Under a radial impeller 250 mm across, in the bottom of an air duct, this part turns the downward air out to both sides so that it can rise. Take the fan's axis and the rear face of its mounting plate as datum. Two flat wings of that plate run 118 mm back; their tops lie 115 mm below the axis and they begin 132 mm either side of it. The duct's back wall is 121.5 mm behind the plate, with flanges from 155 mm outward, and the fan unit must drop past them; nothing may hang lower than 162 mm below the axis. A stay of the motor bracket, 90 mm wide and cut to suit, stands on the part 95 mm behind the plate and steadies a fan of 3.3 kg. 2,000 a year.

I make a trough from one strip of galvanised steel, 1.5 mm thick, with four bends. The mounting plate closes one end and the duct's back wall the other.

The floor is 140 mm wide, and its upper face lies 150.5 mm below the axis. That leaves 25.5 mm under the impeller. From there the sides slope up at 34 degrees, and the gap beside them is 38 mm or more, so the air gets more room as it flows outward.

Rims at the top of the slopes lie on the wings and are held by four rivets. They end 154 mm from the middle, 1 mm inside the duct's flanges, so the unit can drop out. The trough is 121 mm long and stops 0.5 mm before the back wall. Small notches at the front corners clear the bends of the wings.

Two rivet holes, 56 mm apart in the floor, hold the bracket's stay.

The model, in CadQuery:

```python
"""Fan tray.

z points up and y toward the duct's back wall. The fan's axis lies at x = 0, z = 162,
and the mounting plate's rear face at y = -125.5.
"""

import math
import cadquery as cq


def both(*points):
    """Each point and its mirror image in the first coordinate."""
    return [(side * u, v) for u, v in points for side in (-1, 1)]


THIN = 1.5
SHEET = 2
RIVET_HOLE = 4.9
BACK_FLANGE_X, DUCT_REAR = 155, -2 * SHEET
DECK_Y = -130
FAN_FOOT_Y = -12
FAN_WALL_Y = DECK_Y + 2.5
FAN_FLOOR_Z = 45
FAN_BRACKET_T = 4
FAN_BRACKET_REAR, FOOT_RIVET, FOOT_RIVET_PITCH = FAN_FOOT_Y + FAN_BRACKET_T, 22, 56
FAN_STAY_RIVETS = both((FOOT_RIVET_PITCH / 2, FAN_BRACKET_REAR - FOOT_RIVET))
WING_X = 132
TRAY_Z, TRAY_FLOOR_X, TRAY_RIM_X, TRAY_HALF = 10, 70, 124, BACK_FLANGE_X - 1
TRAY_RIVETS = both((143, -35), (143, -95))


def bends(*heights):
    """Picks the bend edges at the given heights, leaving out the rims' free edges."""
    return lambda e: (
        abs(e.Center().x) < TRAY_HALF - 1
        and any(abs(e.Center().z - z) < 0.01 for z in heights)
    )


rim, front = FAN_FLOOR_Z + SHEET, FAN_WALL_Y + SHEET
rear = DUCT_REAR - 0.5
flank = [(TRAY_FLOOR_X, TRAY_Z), (TRAY_RIM_X, rim), (TRAY_HALF, rim)]

# The upper side of the sheet, with its corners on the mitres of the bends
slope = math.atan2(rim - TRAY_Z, TRAY_RIM_X - TRAY_FLOOR_X)
shift = THIN * math.tan(slope / 2)
upper = [
    (TRAY_FLOOR_X - shift, TRAY_Z + THIN),
    (TRAY_RIM_X - shift, rim + THIN),
    (TRAY_HALF, rim + THIN),
]
right = flank + upper[::-1]
left = [(-x, z) for x, z in right[::-1]]

tray = (
    cq.Workplane("XZ", origin=(0, rear, 0))
    .polyline(right + left)
    .close()
    .extrude(rear - front)
)
tray = tray.edges("|Y").filter(bends(TRAY_Z, rim + THIN)).fillet(2 * THIN)
tray = tray.edges("|Y").filter(bends(TRAY_Z + THIN, rim)).fillet(THIN)

# clears the wings' bends
notches = (
    cq.Workplane("XY", origin=(0, 0, rim - 0.5))
    .pushPoints(both((TRAY_HALF, front)))
    .rect(2 * (TRAY_HALF - WING_X + 1), 2 * SHEET + 1)
    .extrude(THIN + 1)
)
rim_holes = (
    cq.Workplane("XY", origin=(0, 0, rim - 0.5))
    .pushPoints(TRAY_RIVETS)
    .circle(RIVET_HOLE / 2)
    .extrude(THIN + 1)
)
floor_holes = (
    cq.Workplane("XY", origin=(0, 0, TRAY_Z - 0.5))
    .pushPoints(FAN_STAY_RIVETS)
    .circle(RIVET_HOLE / 2)
    .extrude(THIN + 1)
)

result = tray.cut(notches).cut(rim_holes).cut(floor_holes)
```
